- Needed: 3,000 a year, one for each ionizing bar. It is an earthed surface behind the needles' resistors, which shapes the electric field along the row.
- Datum: x back from the bar's nose, y from its middle, z from mid-thickness.
- The needles span y = −210 to 210.
- It lies in a resin-filled trough 9.2 mm wide, between y = ±228.6. The resin ends at x = 19.2 and the trough's walls at 19.7.
- The resistors' backs are at x = 16.4 and may carry 8.5 kV. Keep the field in the resin below 4 kV/mm.
- An insulated 2.2 mm lead leaves the trough backward at y = −219.5.
- A partition starts at x = 20. It is open over a 10.4 mm width from y = −203 to the bar's end at −275.
- Earth: an M3 screw at x, y = 28, −265, on a control board whose top is at z = −4.8 and whose edge is at x = 21.8.
- Ozone and up to 85% humidity.

One strip can be both field surface and earth connection, which saves a joint in the resin. It is laser cut from 0.5 mm stainless 304, which resists damp and ozone, and then bent.

- The strip is 7.5 mm wide and runs to y = ±225, 15 mm past the outer needles. Resin can rise 0.85 mm wide along each edge.
- Its front is at x = 18.7, so 2.3 mm of resin separates it from the resistors: 8.5 / 2.3 = 3.7 kV/mm. Its back is level with the resin.
- At the −y end it steps back 2 mm at 20°, which takes it over the trough's end wall and into the partition's opening.
- The tail ends in an 8 mm tab, bent 90° to lie flat on the board, with a 3.4 mm hole for the earth screw.
- A 5.5 × 4.5 mm slot leaves more than 1 mm round the lead.
- The free end has 3 mm corner radii, since sharp corners concentrate the field.

The part in OpenSCAD (millimetres):

```openscad
// Ground electrode. Bedded in the sealant; its tail steps over the trough's end, and its tab is bolted to the control board.

$fn = 96;
eps = 0.01;

SEALANT_X = 19.2;
LEAD_Y = -219.5;
GROUND_T = 0.5;
GROUND_W = 7.5;
GROUND_Y = 225;
EARTH_AT = [28, -265];
EARTH_W = 8;
GROUND_X = SEALANT_X - GROUND_T;
JOGGLE = 2;
JOGGLE_ANGLE = 20;
LEAD_SLOT = [5.5, 4.5];
JOGGLE_Y = GROUND_Y + JOGGLE / tan(JOGGLE_ANGLE);
KNEE = GROUND_T * tan(JOGGLE_ANGLE / 2);
BOARD_T = 1.6;
BOARD_Z = -6.4;
BOARD_TOP = BOARD_Z + BOARD_T;

t = GROUND_T;
tail = GROUND_X + JOGGLE;
end = EARTH_AT[1] - EARTH_W / 2;

// Arc of radius r that rounds corner p between its neighbours a and b
function fillet(a, p, b, r) =
    let (
        u = (a - p) / norm(a - p),
        v = (b - p) / norm(b - p),
        half = acos(u * v) / 2,
        w = (u + v) / norm(u + v),
        centre = p + w * r / sin(half),
        middle = atan2(-w[1], -w[0]),
        sweep = sign(cross(u, v)) * (90 - half),
        steps = ceil($fn * (180 - 2 * half) / 360)
    )
    [for (i = [0 : steps])
        let (angle = middle + sweep * (1 - 2 * i / steps))
        centre + r * [cos(angle), sin(angle)]];

// Polygon of [x, y, corner radius]
module rounded_polygon(corners) {
    n = len(corners);
    xy = [for (c = corners) [c[0], c[1]]];
    polygon([for (i = [0 : n - 1])
        each corners[i][2] == 0
            ? [xy[i]]
            : fillet(xy[(i + n - 1) % n], xy[i], xy[(i + 1) % n], corners[i][2])]);
}

module edge() {
    rounded_polygon([
        [GROUND_X, GROUND_Y, 0],
        [GROUND_X, -GROUND_Y, 2 * t],
        [tail, -JOGGLE_Y, t],
        [tail, end, 0],
        [tail + t, end, 0],
        [tail + t, KNEE - JOGGLE_Y, 2 * t],
        [GROUND_X + t, KNEE - GROUND_Y, t],
        [GROUND_X + t, GROUND_Y, 0]
    ]);
}

module strip() {
    intersection() {
        linear_extrude(GROUND_W + 2 * eps, center = true)
            edge();
        // Face of the strip, with its far corners rounded
        translate([GROUND_X - eps, 0, 0])
            rotate([90, 0, 90])
                linear_extrude(JOGGLE + t + 2 * eps)
                    rounded_polygon([
                        [end - 1, -GROUND_W / 2, 0],
                        [GROUND_Y, -GROUND_W / 2, 3],
                        [GROUND_Y, GROUND_W / 2, 3],
                        [end - 1, GROUND_W / 2, 0]
                    ]);
    }
}

module tab() {
    tip = EARTH_AT[0] + EARTH_W / 2;
    translate([0, EARTH_AT[1], 0])
        rotate([90, 0, 0])
            linear_extrude(EARTH_W, center = true)
                rounded_polygon([
                    [tail, BOARD_TOP, 2 * t],
                    [tip, BOARD_TOP, 0],
                    [tip, BOARD_TOP + t, 0],
                    [tail + t, BOARD_TOP + t, t],
                    [tail + t, 0, 0],
                    [tail, 0, 0]
                ]);
}

module lead_slot() {
    translate([GROUND_X - eps, LEAD_Y, 0])
        rotate([90, 0, 90])
            linear_extrude(t + 2 * eps)
                hull()
                    for (side = [-1, 1])
                        translate([side * (LEAD_SLOT[0] - LEAD_SLOT[1]) / 2, 0])
                            circle(d = LEAD_SLOT[1]);
}

module electrode() {
    difference() {
        union() {
            strip();
            tab();
        }
        lead_slot();
        translate([EARTH_AT[0], EARTH_AT[1], BOARD_TOP - 1])
            cylinder(r = 1.7, h = t + 2);
    }
}

electrode();
```
